The hollow foot of a table-mounted robot arm is open underneath for wiring. This part closes it against dust and splashes.

- Datum: the foot's underside, which is clamped flat on a table. Nothing may project beyond it.
- The foot has a round recess, 132.6 mm across and 3.5 mm deep, round an opening of 102 mm.
- In the recess floor are four M3 threads on a 120 mm circle, 90° apart.
- A foam ring, 103 mm inside and 112.4 outside, lies in a pocket 1 mm below the recess floor. It is 1.5 mm thick when free and is to be squeezed to 1 mm.
- No load but the foam's push.
- 0 to 50 °C, IP54; opened only for service.
- 1,000 a year.

The recess depth decides the thickness. A low M3 button head is 1.65 mm high, which leaves 3.5 − 1.65 = 1.85 mm for the cover. I take 1.5 mm sheet, so the heads stay 0.35 mm inside the foot's underside.

The cover lies flat on the recess floor. That floor sets the foam's squeeze to 1 mm, however hard the screws are tightened, so the cover needs no step or rim of its own.

The disc is 132 mm across, with 0.3 mm of play all round in the recess. Four 3.4 mm holes on the 120 mm circle clear the screws.

Aluminium 5052-H32 resists damp without paint. A flat disc with four holes is laser-cut in one pass, and 1,000 a year don't call for a stamping tool. Tumbling takes off the burrs, which would otherwise hold the cover off the recess floor or cut a fitter's fingers.

The part in CadQuery (millimetres):

```python
"""Base cover. z = 0 is its outer face, 2 mm inside the foot's underside; z points into the foot."""

from math import cos, radians, sin
import cadquery as cq

CLEAR = {2: 2.4, 2.5: 2.9, 3: 3.4, 4: 4.5}
THICK = 1.5
COVER_R = 66
COVER_SCREW_R = 60


def polar(r, angle):
    return r * cos(radians(angle)), r * sin(radians(angle))


def circle_of(r, count, start=0):
    return [polar(r, start + k * 360 / count) for k in range(count)]


result = (
    cq.Workplane("XY")
    .circle(COVER_R)
    .pushPoints(circle_of(COVER_SCREW_R, 4, 45))
    .circle(CLEAR[3] / 2)
    .extrude(THICK)
)
```
